At the end of a robot arm, grippers bolt to a standard face, ISO 9409-1-50-4-M6: 63 mm across, a 31.5 mm recess, four M6 threads on a 50 mm circle and a 6 mm dowel hole on the same circle. Taking the dowel as 0° and counting anticlockwise as seen from the sensor's side, the threads lie at 45° and every 90° from there. Behind the face sits a force sensor, 89 mm across, whose four M4 screws come through on a 44 mm circle at 67.5° and every 90°, and reach 4.5 mm in. Gripper and case weigh 12.5 kg, centred 58 mm off the axis. No more than 12 mm of length is free between sensor and tool face. Fifty a year, for a dusty hall.

Almost everything here is round, so I turn the flange from 6061 bar, then drill, tap and ream it. It is 10.6 mm thick. A 63 mm face stands 4 mm proud of an 89 mm disc, which matches the sensor's outside and covers its front.

The recess is 6 mm deep and leaves a 4.6 mm floor. M6 threads and dowel hole go right through, which makes them easy to tap and ream. The M4 threads come from behind and stay blind: 5.7 mm of thread for 4.5 mm of screw. Turned by 22.5° from the M6 holes, they keep 4.6 mm of metal between the two.

The load's moment is 12.5 x 9.81 x 0.058 = 7.1 N m. With the weight it pulls about 190 N on the worst M4 screw, which leaves plenty for sudden stops. Anodising protects the faces.

The model, in FreeCAD:

```python
"""Tool flange. z = 0 is the tool face; z points to the sensor, and x to the dowel hole."""

import math
import FreeCAD as App
import Part
from FreeCAD import Vector

PITCH = {3: 0.5, 4: 0.7, 5: 0.8, 6: 1, 8: 1.25, 10: 1.5, 12: 1.75}
EDGE = 0.5  # lead-in chamfers; cut edges that are tumbled or brushed are drawn square
TOOL_LENGTH = 116.6
SMALL_R, SMALL_OUT = 45, 62
SMALL_PORT_R = SMALL_R - 0.5
TOOL_HOUSING_H = 34
SENSOR_T, SENSOR_THREAD = 10, 5.7
SENSOR_CIRCLES = (62, 44)  # to the housing and to the flange
TOOL_FLANGE_T = TOOL_LENGTH - SMALL_OUT - TOOL_HOUSING_H - SENSOR_T
TOOL_FACE_D, TOOL_CIRCLE, TOOL_RECESS_D, TOOL_DOWEL = 63, 50, 31.5, 6  # ISO 9409-1-50-4-M6


def polar(r, angle):
    return r * math.cos(math.radians(angle)), r * math.sin(math.radians(angle))


def circle_of(d, count, start=0):
    """Points evenly spaced on a circle."""
    return [polar(d / 2, start + k * 360 / count) for k in range(count)]


def at_level(points, z):
    return [Vector(x, y, z) for x, y in points]


def chamfered(outline):
    """An outline of (a, b) or (a, b, chamfer) corners, as plain points."""
    points = []
    for before, here, after in zip(outline[-1:] + outline[:-1], outline, outline[1:] + outline[:1]):
        if len(here) == 2:
            points.append(here)
            continue
        for other in (before, after):
            share = here[2] / math.dist(here[:2], other[:2])
            points.append((here[0] + (other[0] - here[0]) * share, here[1] + (other[1] - here[1]) * share))
    return points


def figure(outline):
    """A closed outline as a face: the (r, z) half section of a turned shape."""
    points = [Vector(r, 0, z) for r, z in chamfered(outline)]
    return Part.Face(Part.makePolygon(points + points[:1]))


def holes(shape, places, d, depth):
    """Holes that go down from each place."""
    return shape.cut([Part.makeCylinder(d / 2, depth, p - Vector(0, 0, depth)) for p in places])


def tapped(shape, places, d, depth):
    """Blind threads, drilled three pitches deeper."""
    shape = holes(shape, places, d, depth)
    return holes(shape, places, d - PITCH[d], depth + 3 * PITCH[d])


def sensor_places(which, z):
    return at_level(circle_of(SENSOR_CIRCLES[which], 4, 22.5 + 45 * which), z)


def tool_bolt_places(z):
    return at_level(circle_of(TOOL_CIRCLE, 4, 45), z)


def tool_flange_outline():
    return [(0, 6), (TOOL_RECESS_D / 2, 6), (TOOL_RECESS_D / 2, 0, EDGE), (TOOL_FACE_D / 2, 0, EDGE), (TOOL_FACE_D / 2, 4), (SMALL_PORT_R, 4, 1.5),
            (SMALL_PORT_R, TOOL_FLANGE_T, EDGE), (0, TOOL_FLANGE_T)]


flange = figure(tool_flange_outline()).revolve(Vector(0, 0, 0), Vector(0, 0, 1), 360)
flange = holes(flange, tool_bolt_places(TOOL_FLANGE_T), 6, TOOL_FLANGE_T)
flange = holes(flange, [Vector(TOOL_CIRCLE / 2, 0, TOOL_FLANGE_T)], TOOL_DOWEL, TOOL_FLANGE_T)
flange = tapped(flange, sensor_places(1, TOOL_FLANGE_T), 4, SENSOR_THREAD)

result = flange
Part.show(result)
```
